- Side walls, rear wall and roof of the chamber in a DNA extraction machine, wiped with 70% ethanol and lit by UV.
- Datum: middle of the deck's rear edge, at its top face; y runs forward.
- Deck: 370 wide, with M3 threads in its sides at y 28.4 and 98.4, z -14.
- Two arms, 30 wide, pass through the rear wall between z 32 and 201.5 and travel 24 either side of the middle. A shield behind the wall moves with them and always covers 51 either side. The arms are in place first; this part is lowered over them.
- Housing frame in front: crosses z 0 at y 145 and leans back 18°.
- Roof underside at z 227. M3 screws hold lamp holders (x ±111.5, y 23.4 and 39.4), a light (x ±60, y 61.4) and, on top, a ballast (x ±30, y 31.4): 0.12 kg in all.
- Leads pass through the roof: in 7 mm bushes on the lamp holders (x ±111.5, y 31.4) and on the light (90 left of the middle, seen from the front, y 61.4), and for the door sensor in a grommet that needs a 12 mm hole (165 left, y 33.4).
- Air leaves rearward, low down.
- 300 a year.

Lowering the chamber over arms that are already fitted decides the shape: the rear wall's opening has to be open at the bottom. It is 90 mm wide and ends at z 208. The arms sweep 39 mm either side, so they clear it by 6 mm, and the shield overlaps its edges by 6 mm.

I make it from one 1 mm sheet of stainless 304, laser cut and folded, then passivated. Both sides and the roof fold from the rear wall, so there are no welds to clean.

- **Roof:** it laps over the side walls' top edges and leaves a seam of only 0.3 mm.
- **Front edges:** the sides are cut at 18°, 1 mm short of the housing.
- **Sides:** they overlap the deck's edge by 3 mm. A tab 100 mm long on each reaches 22 mm down for the two screws.
- **Air:** two fields of 102 holes, 3.5 mm across, low in the rear wall and clear of the bends.
- **Roof holes:** 3.4 mm for the screws, with larger ones for leads.

The model, in build123d:

```python
"""Liner. The brief's datum is at (0, 183.4, 88) here, and y runs rearward."""

import math
from build123d import *

def row(count, pitch, middle=0):
    return [middle + (k - (count - 1) / 2) * pitch for k in range(count)]


SIDES = (-1, 1)
CLEAR = {3: 3.4, 4: 4.5, 5: 5.5}
WIDTH = 422
DEPTH = 422
HEIGHT = 470
WALL = 4
LEAN = 18
NOSE_Z = 67
SIN, COS = math.sin(math.radians(LEAN)), math.cos(math.radians(LEAN))
STRIP_T = 26
JAMB = STRIP_T + WALL
CHAMBER_W = 370
DECK_Z = 88
WALL_Y = 184
ROOF_Z = 315
SHEET_T = 1
LINER_SCREWS = [(y, 74) for y in (85, 155)]
GATE_W, GATE_TOP = 90, 296
PERFORATION, PERFORATION_D = [(s * x, z) for s in SIDES for x in row(17, 8, 115) for z in row(6, 5.5, 107)], 3.5
LAMP_Y = 152
LAMP_L = 212
HOLDER_HOLES = [(0, s * 8) for s in SIDES]
HOLDER_X = LAMP_L / 2 + 5.5
LIGHT_Y, LIGHT_HOLES, LIGHT_LEAD = 122, [(s * 60, 0) for s in SIDES], -90
BALLAST_HOLES, GROMMET_AT = [(s * 30, 0) for s in SIDES], (-165, 150)


def sideways(x, y, z=0):
    """A place whose z points to the right and whose y points up."""
    return Location(Plane.YZ.shift_origin((0, y, z)).offset(x))


def at(points, z=0, on=Location()):
    return [on * Pos(x, y, z) for x, y in points]


def under(points, z=0, on=Location()):
    return [place * FLIP for place in at(points, z, on)]


FLIP = Rot(180, 0, 0)
HOLDERS = [Location((s * HOLDER_X, LAMP_Y, ROOF_Z), 90 - 90 * s) for s in SIDES]
LIGHT, BALLAST = Pos(0, LIGHT_Y, ROOF_Z), Pos(0, LAMP_Y, ROOF_Z + SHEET_T)
HIGH = (Align.CENTER, Align.CENTER, Align.MAX)
CUT = Mode.SUBTRACT


def block(x, y, z, mode=Mode.ADD):
    """A box; each size is a pair of limits, or a width about the middle."""
    spans = [s if isinstance(s, tuple) else (-s / 2, s / 2) for s in (x, y, z)]
    with Locations(tuple(sum(s) / 2 for s in spans)):
        Box(*(abs(b - a) for a, b in spans), mode=mode)


def panel(width, low, top, radius, mode=Mode.ADD):
    with Locations((0, (low + top) / 2)):
        RectangleRounded(width, top - low, radius, mode=mode)


def bore(places, d, depth, mode=CUT):
    with Locations(*places):
        Cylinder(d / 2, depth, align=HIGH, mode=mode)


t, low, top, seam, relief = SHEET_T, DECK_Z - 3, ROOF_Z - 2, ROOF_Z - 0.3, WALL_Y - 2
front = lambda z: ((JAMB + 1 + (z - NOSE_Z) * SIN) / COS, z)
with BuildPart() as roof:
    with BuildSketch(Plane.YZ):
        panel(2 * (WALL_Y + t), 0, ROOF_Z + t, 2 * t)
        panel(2 * WALL_Y, t, ROOF_Z, t, CUT)
    extrude(amount=CHAMBER_W / 2 - 2, both=True)
    block(WIDTH, (front(ROOF_Z)[0], DEPTH), (top, HEIGHT), Mode.INTERSECT)
    block(CHAMBER_W + 2 * t, (front(ROOF_Z)[0], relief), (ROOF_Z, ROOF_Z + t))  # laps over the side walls
with BuildPart() as liner:
    with BuildSketch():
        panel(CHAMBER_W + 2 * t, -10, WALL_Y + t, 2 * t)
        panel(CHAMBER_W, -5, WALL_Y, t, CUT)
    extrude(amount=seam)
    with BuildSketch(Plane.YZ):
        Polygon(front(low), (70, low), (70, 66), (170, 66), (170, low), (DEPTH, low), (DEPTH, top), (relief, top), (relief, seam), front(seam), align=None)
    extrude(amount=WIDTH, both=True, mode=Mode.INTERSECT)
    add(roof.part)
    with BuildSketch(Plane.XZ.offset(-WALL_Y)):
        panel(GATE_W, 0, GATE_TOP, 2)
        with Locations(*PERFORATION):
            Circle(PERFORATION_D / 2)
    extrude(amount=-t, mode=CUT)
    bore([p for holder in HOLDERS for p in under(HOLDER_HOLES, 0, holder)] + under(LIGHT_HOLES, 0, LIGHT) + at(BALLAST_HOLES, 0, BALLAST), CLEAR[3], t)
    bore([holder * FLIP for holder in HOLDERS] + under([(LIGHT_LEAD, 0)], 0, LIGHT), 7.5, t)
    bore(under([GROMMET_AT], ROOF_Z), 12, t)
    bore(at(LINER_SCREWS, 0, sideways(WIDTH / 2, 0)), CLEAR[3], WIDTH)

result = liner.part
```
